- Lowest shell of an indoor robot: hides the chassis edge.
- Datum: floor under the wheel axis' middle; y to the rear.
- Chassis underside at z 23. The band above starts at z 42, 380 wide, y −211 to 211.
- Twelve 3.9 screws go up through it at (±57, −173), (±148, −120), (±163, −84), (±138, 82), (±119, 116), (±22, 190). Heads are 3.2 high; nothing may come under z 16.
- Drive wheels: 125 diameter, x 129 to 161, up to 8.8 of droop.
- Casters at (±88, −136) and (±52, 151) sweep 35 radius.
- A battery lid at x ±100, y 9 to 101 must come off.
- Under the chassis stand out screw heads, 10.5 across, at (±31, −149), (±31, −123), (0, 138) and (0, 164); other heads and nuts, up to 12 across, at (±131, −96.5), (±131, −71.5), (±90, −62), (±113, 45) and (±90, 110); and stud ends, 4 across, at (±128, −112) and (±23, −59). Its air inlets at x ±67, y −35 to −5 must stay open.
- Six sensors look out and down under the band, ±26 and ±115 round from its front middle, ±135 from its rear; each needs 12 of width down to z 34.
- Scuffs only, no steady load. Indoors.
- 50 a year; pieces over 340 need a form.

At 378 x 406 mm this shell needs a form, and it is a shallow tray, so I vacuum-form it upside down from 3 mm ABS. The walls lean 2 mm over their height to leave the tool, and the lower edge has a 5 mm radius.

The tray's floor lies from z 20 to 23, flat against the chassis. With the screw heads the lowest point is at 16.8. The wall ends at z 41.5, half a millimetre under the band.

Everything else is routed. One large opening frees the battery lid, the air inlets and the heads and nuts under the chassis, these by at least 2.7 mm, and leaves a rim of floor for the screws. It widens to x ±163.5 and 116 mm long at the wheels, which clears their outer faces by 2.5 mm and still clears them at full droop. Round cuts of 73 mm free the casters' 70 mm sweep.

Six notches, 12 wide and open at the top, go down to z 34 for the sensors' view. The screw holes are 4.5 mm, which gives the formed sheet some play.

The part in build123d (millimetres):

```python
"""Skirt."""

import math
from build123d import *

SIDES = (1, -1)
UP = Vector(0, 0, 1)
CLEAR = {2.5: 2.9, 3: 3.4, 4: 4.5, 5: 5.5, 6: 6.6}  # clearance holes, ISO 273
WALL = 3
SEAM = 0.5
BAND = (194, -215, 215, 179, 150, 179, 263, 0.60, 0.50)
BAND_Z = 42
FRONT_CLIFFS = (-115, -26, 26, 115)
REAR_CLIFFS = (135, -135)
CLIFF_GAP = 12
CLIFF_SILL = 34
FRONT_LUGS, SIDE_LUGS, REAR_LUGS = ((57, -173), (148, -120)), ((163, -84), (138, 82)), ((119, 116), (22, 190))
SKIRT, SKIRT_Z, SKIRT_DRAFT, SKIRT_R = (189, -196, 210, 174, 131, 174, 258, 0.59, 0.50), 20, 2, 5
SKIRT_OPENING = ((80, -157), (120, -130), (146, -98), (146, 6), (108, 118), (45, 172))
CHASSIS_Z = SKIRT_Z + WALL
CHASSIS_T = 4
SOLE = CHASSIS_Z + CHASSIS_T
WHEEL_WELL = (125, 163.5, 116, 124)  # from x, to x, length in the skirt and in the chassis
CASTERS = ((88, -136), (52, 151))
CASTER_WELL = 73


def both(points):
    """The points, and their twins on the other side of the robot."""
    return [(side * p[0], *p[1:]) for side in SIDES for p in points]


def rod(at, way, d, length):
    return Solid.make_cylinder(d / 2, length, Plane(at, z_dir=way))


def slab(x0, x1, y0, y1, z0, z1):
    return Solid.make_box(abs(x1 - x0), abs(y1 - y0), abs(z1 - z0), Plane((min(x0, x1), min(y0, y1), min(z0, z1))))


def outline(z, half, front, rear, fx, fy, rx, ry, front_full, rear_full):
    """A level outline of four flats and four swept corners."""
    def flank(s):
        runs = [[(half - fx, front), (half - fx + front_full * fx, front), (half, front + fy - front_full * fy), (half, front + fy)],
                [(half, front + fy), (half, rear - ry)],
                [(half, rear - ry), (half, rear - ry + rear_full * ry), (half - rx + rear_full * rx, rear), (half - rx, rear)]]
        return [[Vector(s * x, y, z) for x, y in run] for run in runs]
    left, right = flank(1), [run[::-1] for run in flank(-1)[::-1]]
    runs = [[right[-1][-1], left[0][0]], *left, [left[-1][-1], right[0][0]], *right]
    return Wire([Edge.make_line(*run) if len(run) == 2 else Edge.make_bezier(*run) for run in runs])


def inset(row, side, front=None, rear=None):
    half, y0, y1, fx, fy, rx, ry, *fullness = row
    front, rear = side if front is None else front, side if rear is None else rear
    return (half - side, y0 + front, y1 - rear, max(fx - side, 3), max(fy - front, 3), rx - side, ry - rear, *fullness)


def tower(row, steps):
    """A solid of one outline, stepped in by (height, inset)."""
    return Solid.make_loft([outline(z, *inset(row, by)) for z, by in steps], ruled=True)


def on_band(run, z, from_rear=False):
    """A plane that touches the band, so far round from its front or rear: x along the band, y up, z outward."""
    rim = outline(z, *BAND)
    share = ((BAND[0] - BAND[3] + (rim.length / 2 - run if from_rear else run)) / rim.length) % 1
    return Plane(rim.position_at(share), x_dir=rim.tangent_at(share), z_dir=rim.tangent_at(share).cross(UP))


LUGS = both(FRONT_LUGS + SIDE_LUGS + REAR_LUGS)
CLIFFS = [(run, False) for run in FRONT_CLIFFS] + [(run, True) for run in REAR_CLIFFS]


def skirt_body(wall, top):
    """The skirt as a full tray, or the room inside it."""
    foot = SKIRT_Z + wall
    curve = [(foot + (SKIRT_R - wall) * (1 - math.cos(a)), SKIRT_DRAFT + SKIRT_R - (SKIRT_R - wall) * math.sin(a)) for a in map(math.radians, (0, 30, 60, 90))]
    lean = SKIRT_DRAFT * (BAND_Z - top) / (BAND_Z - SKIRT_Z - SKIRT_R)
    return tower(SKIRT, curve + [(top, wall + lean)])


def skirt_opening():
    with BuildSketch() as opening:
        Polygon(*SKIRT_OPENING, *[(-x, y) for x, y in SKIRT_OPENING[::-1]], align=None)
        Rectangle(2 * WHEEL_WELL[1], WHEEL_WELL[2])
        fillet(opening.vertices(), 6)
        with Locations(*both(CASTERS)):
            Circle(CASTER_WELL / 2)
    return opening.sketch


with BuildPart() as skirt:
    add(skirt_body(0, BAND_Z - SEAM))
    add(skirt_body(WALL, BAND_Z + 1), mode=Mode.SUBTRACT)
    extrude(skirt_opening(), amount=CHASSIS_Z + 5, dir=UP, mode=Mode.SUBTRACT)
    add([rod((x, y, 0), UP, CLEAR[4], SOLE) for x, y in LUGS], mode=Mode.SUBTRACT)
    add([on_band(run, CLIFF_SILL, from_rear) * slab(-CLIFF_GAP / 2, CLIFF_GAP / 2, 0, 10, -30, 0) for run, from_rear in CLIFFS], mode=Mode.SUBTRACT)

result = skirt.part
```
